A drying chamber filled with nitrogen and alcohol vapour needs a lid that a gear motor of 8 N·m swings up by 90°. The chamber's opening is 256 × 276 mm in a flat top. From its middle, the hinge axis lies at y 225, 15 mm below the top face.

The hinge block is 120 × 30 × 30 mm, centred on the axis between posts 121 mm apart, and takes two M5 screws at x ±46. The posts reach 30 mm forward of the axis and 30 mm above it, and their top corners are rounded to a radius of 29 mm. In front, a rod guide of 40 mm diameter rises at y −177. A robot's arm passes 430 mm above the axis while the lid is open. Condensed water and alcohol wet the lid. 12 a year.

The lid is a flat PVDF plate, 8 mm thick, which lies on the chamber's top by its own weight. PVDF takes water and alcohol and sheds nothing onto the wafers.

It is 280 mm wide, a lap of 12 mm at each side. The front edge is at y −150, which also laps 12 mm and stays 7 mm clear of the rod guide. At the rear it narrows to a tab of 116 mm, which passes between the posts and lies on the hinge block. Two 5.5 mm holes take the screws.

The main plate weighs 0.28 × 0.34 × 0.008 m³ × 1780 kg/m³ = 1.36 kg, with its middle 205 mm from the axis. That asks 2.7 N·m, a third of the motor's torque. Upright, it reaches 375 mm above the axis, 55 mm under the arm.

Outline and holes are routed from one side.

CAD program (CadQuery, mm):

```python
"""Dryer lid, shut. The origin is on the hinge axis, midway between the posts:
225 mm behind the middle of the chamber's opening and 15 mm below its top face.
"""

import cadquery as cq

CLEAR = {3: 3.4, 4: 4.5, 5: 5.5, 6: 6.6, 8: 9, 10: 11}

PLATE = 10
DECK_Z = (735, 750)
TANK = (260, 280)
WEIR = (360, 380)
WEIR_Z = (DECK_Z[1] + PLATE, 865)
TANK_X_OUT = TANK[0] / 2 + PLATE
TANK_Y_OUT = TANK[1] / 2 + PLATE
LID_T = 8
KNUCKLE = 30
KNUCKLE_L = 120
LID_SCREW_X = 46
LID_AXIS = (0, 225, WEIR_Z[1] - KNUCKLE / 2)


def lid(width, front):
    tab, front, back = KNUCKLE_L / 2 - 2, front - LID_AXIS[1], WEIR[1] / 2 - LID_AXIS[1]
    base = cq.Workplane("XY", origin=(0, 0, KNUCKLE / 2))
    plate = (
        base.center(0, (front + back) / 2)
        .rect(width, back - front)
        .extrude(LID_T)
        .edges("|Z")
        .fillet(8)
    )
    tongue = base.center(0, (back + KNUCKLE / 2) / 2).rect(2 * tab, KNUCKLE / 2 - back).extrude(LID_T)
    screws = base.pushPoints([(-LID_SCREW_X, 0), (LID_SCREW_X, 0)]).circle(CLEAR[5] / 2).extrude(LID_T)
    return (
        plate.union(tongue)
        .edges("|Z")
        .edges(cq.selectors.BoxSelector((-tab - 1, back - 1, 0), (tab + 1, back + 1, KNUCKLE)))
        .fillet(4)
        .cut(screws)
    )


result = lid(2 * TANK_X_OUT, -TANK_Y_OUT)
```
